- It holds eight D cells in two rows of four, and slides out of a hull whole when they are changed.
- Datum: its rear face on the hull's axis; x forward, z up.
- Cells: 32.3 to 34.2 across, 61.5 long; row centres at y ±18, z -4.5.
- Hull bore: 74.2 at the rear, 72.4 at x 105, then wider; its mouth is at x -24. Two rails in it, from y ±28.3 outward and z 12.1 to 15, run from x 11 to 107.5. A deck lies above z 15 from x 5.4; motor tags start at x 266.
- Six contact plates, 12 x 13 x 0.4: one at each end of each row, and two at y ±7.5, z 24, facing forward at x 3.6, pressed by 5.7 N each.
- A spring, 9 long when fitted, presses each row with up to 16 N.
- A screw cap bears on the rear face; inside it there is 48 mm of room.
- Cold fingers must pull it out. -30 °C.
- 8,000 a year.

Cells must snap in and stay while the carrier is out, so it is moulded in PP, whose lips can flex at each change. The grade must be an impact copolymer that stays tough at -30 °C; plain PP turns brittle near 0 °C, and its lips could crack.

A 1.6 mm spine divides two bays, 34.7 high for cells of up to 34.2. Two lips behind each cell leave an opening of 30 mm, so even the thinnest cell is held. Such lips are undercuts; windows in the spine let fingers of the opposite mould half form them, without slides. The lips of the two bays are staggered by 12 mm so that their windows don't meet.

The rear wall is a disc of 73.8 mm, 2.4 thick, which centres the carrier and takes the cap's push. Behind it a ring, 20 mm across with a 14 mm hole, stands 36 mm out to be gripped between finger and thumb.

The contacts slide into moulded guides and click behind two small nibs. Four serve the rows; the upper two pass the current on without a plug. The length is 262 mm, clear of the motor's tags.

The part in CadQuery (millimetres):

```python
"""Cell carrier. A bay for four cells on each side of a spine. Its walls lean away from the spine, where the mould parts; small features such as the ring, the lips' ends and the windows have no draft."""

from math import radians, tan
import cadquery as cq

HULL_R = 40
SLIGHT_DRAFT = 0.55
PIN_SLOPE = tan(radians(SLIGHT_DRAFT))
CONTACT_L = 12
CONTACT_W = 13
CONTACT_T = 0.4
TAG_W = 3.6
GUIDE_T, GUIDE_LAP, GUIDE_SLOT, GUIDE_PAD, NIB_H, NIB_L, NIB_W = 1, 1, 0.47, 0.8, 0.24, 1.6, 1.6
SPRING_FITTED = 9
SUPPLY_Y, SUPPLY_Z = 7.5, 24  # the two plates on the carrier that meet two springs on the deck as the cap is screwed home
CELL_L = 61.5
CELLS_IN_ROW = 4
CELL_Y = 18
CELL_Z = -4.5
END_T = 2.4
END_R = 36.9
SPINE_T = 1.6
FLANGE_T = 1.6
FLANGE_HALF = 27.2
BAY_H = 34.7
LIP_GAP, LIP_YS, LIP_L, LIP_STAGGER, LIP_WINDOW = 30, (22.6, 26.3), 7, 12, 4  # two lips snap behind each cell, and hold it with 2 to 4 N
CELLS_X = END_T + GUIDE_PAD + CONTACT_T
CARRIER_L = 2 * CELLS_X + CELLS_IN_ROW * CELL_L + SPRING_FITTED
GRIP_L = 36
GRIP_H = 20


def drafted(workplane, width, height, length, slope):
    """A rectangular block whose four sides lean inward by that slope, or outward if it is negative."""
    lean = 2 * length * slope
    return workplane.rect(width, height).workplane(offset=length).rect(width - lean, height - lean).loft()


def contact_guides(back, foot):
    """Holds a contact that lies on z = 0 and slides in from +x, on a wall of that thickness; the guides start so far short of its centre."""
    closed, mouth = -CONTACT_L / 2 - 0.05, CONTACT_L / 2 + 0.1
    height = back + GUIDE_SLOT + GUIDE_T + 0.3
    guides = drafted(
        cq.Workplane("YZ", origin=(-foot, 0, height / 2 - back)),
        CONTACT_W + 2 * GUIDE_T + 0.8, height, foot + mouth + NIB_L, PIN_SLOPE,
    )
    guides = guides.cut(drafted(
        cq.Workplane("YZ", origin=(-foot, 0, foot * PIN_SLOPE + 2)),
        CONTACT_W - 2 * GUIDE_LAP - 2 * (foot + mouth) * PIN_SLOPE, 4, foot + CONTACT_L, -PIN_SLOPE,
    ))
    slot = [(closed, -closed * PIN_SLOPE), (CONTACT_L, -CONTACT_L * PIN_SLOPE), (CONTACT_L, GUIDE_SLOT), (closed, GUIDE_SLOT)]
    guides = guides.cut(cq.Workplane("XZ").polyline(slot).close().extrude(CONTACT_W / 2 + 0.05, both=True))
    # the laps cover only its inner half, so that it can flex over the nibs
    guides = guides.cut(drafted(cq.Workplane("YZ", origin=(0, 0, 2)), CONTACT_W + 0.1, 4, CONTACT_L, -PIN_SLOPE))
    for side in (-1, 1):
        nib = (
            cq.Workplane("XZ", origin=(0, side * (TAG_W / 2 + 1.4), 0))
            .polyline([(mouth, -0.3), (mouth + NIB_L, -0.3), (mouth + NIB_L, 0), (mouth + 0.4, NIB_H), (mouth, NIB_H)])
            .close()
            .extrude(NIB_W / 2, both=True)
            .rotate((0, 0, 0), (0, 1, 0), SLIGHT_DRAFT)  # a contact leans with the draft of its seat
        )
        guides = guides.union(nib)
    return guides


def carrier_seat(x, y, z, facing):
    """Where a contact lies in the carrier, facing forward (1) or aft (-1), with its tag to the outside."""
    return cq.Location(cq.Plane(origin=(x, y, z), xDir=(0, y, 0), normal=(facing, 0, 0)))


PLUS_SEATS = [carrier_seat(CELLS_X - CONTACT_T, side * CELL_Y, CELL_Z, 1) for side in (-1, 1)]
MINUS_SEATS = [carrier_seat(CARRIER_L - CELLS_X + CONTACT_T, side * CELL_Y, CELL_Z, -1) for side in (-1, 1)]
SUPPLY_SEATS = [carrier_seat(CELLS_X - CONTACT_T, side * SUPPLY_Y, SUPPLY_Z, 1) for side in (-1, 1)]
LIPS = [(CELLS_X + (k + 0.5) * CELL_L + side * LIP_STAGGER / 2, side, way) for k in range(CELLS_IN_ROW) for side in (-1, 1) for way in (-1, 1)]  # x, bay, upper or lower


def carrier_end():
    """The carrier's rear wall: a disc that centres it in the hull, and on which the cap's spigot bears."""
    lean = HULL_R * PIN_SLOPE
    return (
        cq.Workplane("XY")
        .polyline([(0, 0), (lean, -HULL_R), (END_T - lean, -HULL_R), (END_T, 0), (END_T - lean, HULL_R), (lean, HULL_R)])
        .close()
        .extrude(HULL_R, both=True)
        .intersect(cq.Workplane("YZ").circle(END_R).extrude(END_T))
    )


half = BAY_H / 2
carrier = cq.Workplane("XY")
for side in (-1, 1):
    spine = cq.Plane(origin=(CARRIER_L / 2, 0, CELL_Z), xDir=(1, 0, 0), normal=(0, side, 0))
    carrier = carrier.union(drafted(cq.Workplane(spine), CARRIER_L, BAY_H + 2 * FLANGE_T, FLANGE_HALF, PIN_SLOPE))
    carrier = carrier.cut(drafted(
        cq.Workplane(spine).workplane(offset=SPINE_T / 2),
        CARRIER_L - 2 * END_T + SPINE_T * PIN_SLOPE, BAY_H + SPINE_T * PIN_SLOPE, FLANGE_HALF, -PIN_SLOPE,
    ))
carrier = carrier.union(carrier_end())

# finger ring, which stands out of the hull's mouth
stem = GRIP_L - GRIP_H / 2 + 1
ring = (
    cq.Workplane("XZ", origin=(-GRIP_L + GRIP_H / 2, 0, CELL_Z))
    .circle(GRIP_H / 2)
    .extrude(1.2, both=True)
    .moveTo(stem / 2, 0)
    .rect(stem, GRIP_H / 2)
    .extrude(1.2, both=True)
    .moveTo(0, 0)
    .circle(GRIP_H / 2 - 3)
    .extrude(1.2, both=True, combine="cut")
)
carrier = carrier.union(ring)

for x, side, way in LIPS:  # each lip is moulded through a window in the spine
    lip = ((0, half), (LIP_YS[0], half - LIP_YS[0] * PIN_SLOPE), (LIP_YS[1], LIP_GAP / 2), (FLANGE_HALF - 0.4, LIP_GAP / 2), (FLANGE_HALF, LIP_GAP / 2 + 0.6), (FLANGE_HALF, half + 0.8), (0, half + 0.8))
    carrier = carrier.union(
        cq.Workplane("YZ", origin=(x, 0, 0))
        .polyline([(side * y, CELL_Z + way * z) for y, z in lip])
        .close()
        .extrude(LIP_L / 2, both=True)
    )
    carrier = carrier.cut(
        cq.Workplane("XY", origin=(x, 0, CELL_Z + way * (half - LIP_WINDOW / 2)))
        .box(LIP_L + 1, SPINE_T + 0.4, LIP_WINDOW)
    )

for seats, foot in ((PLUS_SEATS + MINUS_SEATS, CELL_Y), (SUPPLY_SEATS, SUPPLY_Y)):
    guides = contact_guides(GUIDE_PAD + 1, foot).val()
    for seat in seats:
        carrier = carrier.union(cq.Workplane(obj=guides.moved(seat)))

result = carrier
```
